A removable battery forms the belly of a small quadcopter. Design its lower part; a lid closes it for good at z 12.45. Datum: the craft's centre line x = 0, ground z = 0, y aft.

Contents: a lithium pouch cell, 25 x 35 x 7 mm, which may swell by 0.6 mm and gets warm at 3.4 A; and a board of 25 x 13 x 0.8 mm in front of it. The board's front edge carries a power socket, 7.2 wide and 3.6 high, at x -8.2, and a USB Micro-B socket, 8.2 wide, at x 6. The power socket must meet a plug at z 9. Two cell tabs, 3 mm wide, run to the board at x ±8.5.

In front, the battery stops on a flat wall at y -14.5. The tail ends at y 41. Folded motor pods leave about 33 mm of width. Stay above z 3. A charging plug pushes aft with up to 35 N. We build 200,000 a year.

The case protects a soft pouch from fingers and hard landings, and ABS does that at a wall of 1.05 mm. It also welds well, which suits a lid that is never opened. The piece is an injection-moulded tub, 28.8 mm wide and 54 long, with its underside at z 3.7. The cell's top then lies at about z 11.8, 0.65 mm under the lid's joint, which covers the swelling.

The cell and its tabs shouldn't take the 35 N of a charging plug. A bulkhead 1.1 mm thick runs from side to side, 0.1 mm behind the board, and the board leans on it. Six vents under its foot leave about 18 of the board's 25 mm there. With the push 2 mm above the floor, that is 6 x 35 x 2.05 / (18 x 1.1²) = 20 MPa. The side walls carry part of it. Two notches let the cell's tabs through.

Short ribs hold the board at z 6.4, which puts the power socket at z 9. The front wall is notched for both sockets. Their draft narrows them downward: a USB notch drawn at the socket's own 8.2 mm would be about 8.0 mm wide at the board, and the socket wouldn't go in. So both notches are drawn 0.4 mm wider than their sockets. That leaves 8.4 mm at the board for the USB socket, 0.1 mm free on each side. The lid's tab above this socket, and the gap in the lid's weld ridge there, should grow by the same 0.4 mm; that is asked of the lid's designer. Under the board and the cell the floor has 66 vents of 1.2 x 1.9 mm in six shallow grooves.

The part in build123d (millimetres):

```python
"""Battery case."""

import math
from build123d import *

RIB = 1.1  # ribs and bulkhead
DRAFT, LEAST_DRAFT = 1.0, 0.6
PLAY = 0.1
SIDES = (1, -1)  # left, right
UNDER_TOP = (Align.CENTER, Align.CENTER, Align.MAX)
UNDERSIDE_Z = 13.6
BELLY_W = 28.8
BELLY_ROUND = 2.4
TAIL_ROUND = 4.0
BELLY_Z = 3.7
CHIN_REAR = -14.5
PACK_FRONT, PACK_REAR, PACK_TOP, PACK_WALL = CHIN_REAR + 0.05, 39.5, UNDERSIDE_Z - PLAY, 1.05
PACK_FLOOR, LID_Z = BELLY_Z + PACK_WALL, PACK_TOP - PACK_WALL
VENT_ROWS, VENT_PITCH, VENT_HOLES, VENT_STEP, VENT_Y, VENT = 6, 3.9, 11, 3.0, 9, (1.2, 1.9)
GUARD = (25, 13, 0.8)  # protection board
GUARD_Y, GUARD_Z = -6.65, 6.4
GUARD_TOP = GUARD_Z + GUARD[2]
BULKHEAD_Y, BULKHEAD_Z = GUARD_Y + GUARD[1] / 2 + PLAY, 11.6
POWER_W = 7.2
POWER_H = 3.6
POWER_X = -8.2
USB_X, USB_W = 6, 8.2  # USB Micro-B receptacle
CELL_PAD, CELL_TAB_W = (8.5, -2.1), 3


def block(x0, x1, y0, y1, z0, z1):
    return Solid.make_box(abs(x1 - x0), abs(y1 - y0), abs(z1 - z0), Plane((min(x0, x1), min(y0, y1), min(z0, z1))))


def both(shape):
    """The shape and its mirror image on the other side of the craft."""
    return [shape, shape.mirror(Plane.YZ)]


def belly(square, round_end, radius, top, inset=0.0):
    """A tub of the belly's section, square at one end, with corners of that radius at the other."""
    way = math.copysign(1, round_end - square)
    with BuildPart() as tub:
        with BuildSketch(Plane.XY.offset(UNDERSIDE_Z)) as outline:
            with Locations((0, (square + round_end) / 2)):
                Rectangle(BELLY_W - 2 * inset, abs(round_end - square) - 2 * inset)
            fillet(outline.vertices().group_by(Axis.Y)[-1 if way > 0 else 0], radius + 0.2 - inset)
        extrude(amount=BELLY_Z + inset - UNDERSIDE_Z, taper=DRAFT)
        fillet([e for e in tub.edges().group_by(Axis.Z)[0] if abs(e.center().Y - square) > 2], BELLY_ROUND - inset)
        if top < UNDERSIDE_Z:
            split(bisect_by=Plane.XY.offset(top), keep=Keep.BOTTOM)
    return tub.part


def pack_tub(top, inset=0.0):
    return belly(PACK_FRONT, PACK_REAR, TAIL_ROUND, top, inset)


def notch(x, y, z, width):
    """A drafted notch, open at the top, in a wall that stands across the craft at y."""
    with BuildPart() as part:
        with BuildSketch(Plane.XZ.offset(-y)):
            with Locations((x, z)):
                Trapezoid(width, 10, 90 + LEAST_DRAFT, align=(Align.CENTER, Align.MIN))
        extrude(amount=1.6, both=True)
    return part.part


PACK_PORTS = [(POWER_X, POWER_W + 0.4, POWER_H + 0.05), (USB_X, USB_W + 0.4, 3.2)]  # x, width with 0.4 for draft and play, height over the board
GUARD_RESTS = [(s * GUARD[0] / 2, GUARD_Y + y) for s in SIDES for y in (-4, 4)]


def pack_ports():
    return [notch(x, PACK_FRONT - 0.1, GUARD_TOP - 0.3, width) for x, width, _ in PACK_PORTS]


def pack_vents():
    with BuildPart() as vents:
        with BuildSketch(Plane.XY.offset(BELLY_Z)):
            with Locations((0, VENT_Y)):
                with GridLocations(VENT_PITCH, VENT_STEP, VENT_ROWS, VENT_HOLES):
                    Rectangle(*VENT)
        extrude(amount=PACK_WALL)
    return vents.part


def bulkhead():
    """From side to side between the board and the cell: it takes the push of both plugs. The cell's tabs pass its two notches."""
    with BuildPart() as wall:
        with BuildSketch(Plane.YZ):
            with Locations((BULKHEAD_Y, PACK_FLOOR - 0.3)):
                Trapezoid(RIB, BULKHEAD_Z - PACK_FLOOR + 0.3, 90 - LEAST_DRAFT, align=(Align.MIN, Align.MIN))
        extrude(amount=BELLY_W / 2, both=True)
        fillet(wall.edges().group_by(Axis.Z)[-1].filter_by(Axis.X), 0.35)
        add(pack_tub(UNDERSIDE_Z, PACK_WALL / 2), mode=Mode.INTERSECT)
        add([notch(s * CELL_PAD[0], BULKHEAD_Y, GUARD_TOP + 0.4, CELL_TAB_W + 1) for s in SIDES], mode=Mode.SUBTRACT)
    return wall.part


with BuildPart() as case:
    add(pack_tub(LID_Z))
    add(pack_tub(UNDERSIDE_Z, PACK_WALL), mode=Mode.SUBTRACT)
    add(bulkhead())
    # Six grooves, each with a row of vents
    with BuildSketch(Plane.XY.offset(BELLY_Z)):
        with Locations((0, VENT_Y + 0.75)):
            with GridLocations(VENT_PITCH, 0, VENT_ROWS, 1):
                SlotOverall((VENT_HOLES + 1) * VENT_STEP + 0.5, 1.8, rotation=90)
    extrude(amount=0.1, mode=Mode.SUBTRACT)
    add(pack_vents(), mode=Mode.SUBTRACT)
    # Ribs under and beside the protection board, and ports for its two sockets
    with Locations(*[(x + math.copysign(0.2, x), y, GUARD_Z) for x, y in GUARD_RESTS]):
        Box(2.2, RIB, GUARD_Z - PACK_FLOOR, align=UNDER_TOP)
    add(both(block(GUARD[0] / 2 + PLAY, BELLY_W / 2 - PACK_WALL + 0.1, GUARD_Y - RIB / 2, GUARD_Y + RIB / 2, PACK_FLOOR + 0.1, GUARD_TOP + 0.2)))
    add(pack_ports(), mode=Mode.SUBTRACT)

result = case.part
```
